- Housing of a pulse solenoid in a circuit breaker; it also leads the magnetic flux round the outside of the winding.
- From the axis outward:
  - fixed iron core, 16 mm in diameter with an 8 mm bore; its 10 mm shank is pressed through the bottom, with the shoulder resting on it;
  - bobbin, 28.6 mm in diameter, 30 mm high, standing on the bottom;
  - winding, 27 mm outside, which needs 1 mm of cast resin round it.
- An iron cap, 29.06 mm in diameter and 3 mm thick, is pressed in on top of the bobbin.
- The next solenoid, 32 mm in diameter, stands 33 mm away, centre to centre.
- 8,000 a year, indoors.

Winding and resin ask for a bore of 29 mm, and the neighbour allows little more than 33 mm outside. A wall of 1.5 mm gives 32 mm and leaves 1 mm between the two.

Is that enough iron? The core's section is π/4 × (16² − 8²) = 151 mm². The wall has π × 30.5 × 1.5 = 144 mm², nearly the same. The floor is 3 mm thick, so where the flux enters it round the core it has π × 16 × 3 = 151 mm². No place chokes the others by much.

The height follows: 3 mm of floor, 30 of bobbin and 3 of cap make 36 mm.

A plain cup of soft, low-carbon steel suits cold heading. At 8,000 a year this saves turning most of a solid bar into chips. Only the floor's hole is reamed afterwards, to 9.97 mm, to grip the core's 10 mm shank. Zinc keeps off rust.

The part in build123d (millimetres):

```python
"""Coil can."""

from functools import cache
from build123d import *

TIGHT = 0.03  # interference of a pressed pin
CAN_D = 32
CAN_H = 36
CAN_WALL = 1.5
CAN_FLOOR = 3


def outline(*corners, r=0):
    """A polygon through (u, v) or (u, v, radius) corners; r rounds those that name no radius."""
    face = Face(Wire.make_polygon([c[:2] for c in corners]))
    for c in corners:
        if radius := (c[2] if len(c) > 2 else r):
            face = face.fillet_2d(radius, [face.vertices().sort_by_distance((*c[:2], 0))[0]])
    return face


@cache
def make_coil_can():
    r, top, floor = CAN_D / 2, CAN_H, CAN_FLOOR
    with BuildPart() as can:
        revolve(Plane.XZ * outline((5 - TIGHT / 2, 0), (r, 0, 0.8), (r, top), (r - CAN_WALL, top), (r - CAN_WALL, floor), (5 - TIGHT / 2, floor)), Axis.Z)
    return can.part


result = make_coil_can()
```
